This part holds the servo that turns the lid latch of a delivery robot. It hangs under a 3 mm frame; 60 a year.

The origin is the latch claw's axis, which is also the servo's. x runs sideways from the claw's middle, y rearward, z up.
- Servo: its flange must rest on a face at x = 24, with its body behind that. The body is 40.4 × 20 mm, centred at y = -10.1, z = 0. Four M3 screws sit 24.75 mm fore and aft of that centre, 5 mm above and below.
- Frame: underside at z = 44, with 5.5 mm holes at x = 41, y = -30.1 and 9.9. Screws come from above; below there's no room for a spanner.
- An M3 screw with a 5.7 mm head joins servo arm and claw 18.5 mm from the axis, 54° above the rearward direction. It goes in from the servo's side, last.
- A camera is 52 mm ahead, the cargo box 52 mm behind.

The servo gives 2 N m at most. Damp air.

The servo needs an upright face, and the frame a level one, so a single bend does it: a plate 61.5 mm wide with a foot of 26 mm at its top. I use 3.04 mm stainless 304, which stays bare in damp air and is thick enough to tap.

The body passes through a window of 41 × 20.6 mm, and its flange is screwed to four M3 threads in the plate. The plate ends 17 mm below the axis, with rounded corners.

The claw's screw would be hidden behind the plate. A slot 6.6 mm wide therefore runs out from the window along the 54° line; the 5.7 mm head and its key pass through it.

The foot has two 6.4 mm holes for M5 clinch nuts, so nobody has to hold a nut from below. The nuts must be the hardened stainless type for stainless sheet, as ordinary ones don't bite in 304. The holes are 40 mm apart. The arm turns the claw at 18.5 mm, so 2 N m is a push of 108 N, some 40 mm beside the screws. Where it pulls the plate down, the foot prises on its end, 9 mm beyond them: 108 × 49 / 9, or about 590 N on the two together, which M5 screws bear easily. The latch's own pull doesn't come this way.

CAD program (CadQuery, mm):

```python
"""Servo bracket. Here x runs rearward and y up from the claw's axis, and z sideways from the servo's face: the brief's y, z and x - 24."""

import math
import cadquery as cq

SHEET = 3.04
CLINCH = {5: (6.4, 8.7, 2), 6: (8.7, 11, 4)}  # shank, body, height
BAND_TOP = 679
FOOT_HOLE = 17
BRACKET_FOOT = 26
LATCH_Z = 635
DRIVE_PIN_R = 18.5
DRIVE_PIN_ANGLE = 54
SERVO_CASE, SERVO_AXIS, SERVO_HOLES = (40.4, 20), 10.1, (49.5, 10)  # standard servo


def polar(r, angle):
    return r * math.cos(math.radians(angle)), r * math.sin(math.radians(angle))


def both(x, y):
    return [(sx * x, sy * y) for sx in (1, -1) for sy in (-1, 1)]


SERVO_MIDDLE = SERVO_AXIS - SERVO_CASE[0] / 2
SERVO_SCREWS = [(SERVO_MIDDLE + x, y) for x, y in both(SERVO_HOLES[0] / 2, SERVO_HOLES[1] / 2)]


def bent_foot(top, x0, x1, reach):
    """A foot along x from x0 to x1, at y = top, that is bent toward +z from a leg in the x-y plane."""
    bend = 2 * SHEET  # outside radius; the inside radius is one thickness
    return (
        cq.Workplane("YZ", origin=(x0, 0, 0))
        .moveTo(top - bend - 1, 0)
        .lineTo(top - bend, 0)
        .tangentArcPoint((top, bend), relative=False)
        .lineTo(top, reach)
        .lineTo(top - SHEET, reach)
        .lineTo(top - SHEET, bend)
        .tangentArcPoint((top - bend, SHEET), relative=False)
        .lineTo(top - bend - 1, SHEET)
        .close()
        .extrude(x1 - x0)
    )


RING_FOOT = BAND_TOP - LATCH_Z
SERVO_FOOT_HOLES = [(SERVO_MIDDLE + way * 20, FOOT_HOLE) for way in (-1, 1)]

half = SERVO_HOLES[0] / 2 + 6
leg_top = RING_FOOT - 2 * SHEET - 1
leg_height = RING_FOOT + 10

leg = (
    cq.Workplane("XY")
    .moveTo(SERVO_MIDDLE, leg_top - leg_height / 2)
    .rect(2 * half, leg_height)
    .extrude(SHEET)
    .edges("|Z and <Y")
    .fillet(5)
)
servo_opening = (
    cq.Workplane("XY")
    .moveTo(SERVO_MIDDLE, 0)
    .rect(SERVO_CASE[0] + 0.6, SERVO_CASE[1] + 0.6)
    .extrude(SHEET)
)
servo_screws = cq.Workplane("XY").pushPoints(SERVO_SCREWS).circle(1.5).extrude(SHEET)  # M3
screw_way = (  # the way to the claw's screw
    cq.Workplane("XY")
    .pushPoints([polar(DRIVE_PIN_R - 4, DRIVE_PIN_ANGLE)])
    .slot2D(8 + 6.6, 6.6, DRIVE_PIN_ANGLE)
    .extrude(SHEET)
)
foot_holes = (
    cq.Workplane("XZ", origin=(0, RING_FOOT, 0))
    .pushPoints(SERVO_FOOT_HOLES)
    .circle(CLINCH[5][0] / 2)
    .extrude(SHEET + 1)
)

result = (
    leg.cut(servo_opening)
    .cut(servo_screws)
    .cut(screw_way)
    .union(bent_foot(RING_FOOT, SERVO_MIDDLE - half, SERVO_MIDDLE + half, BRACKET_FOOT))
    .cut(foot_holes)
)
```
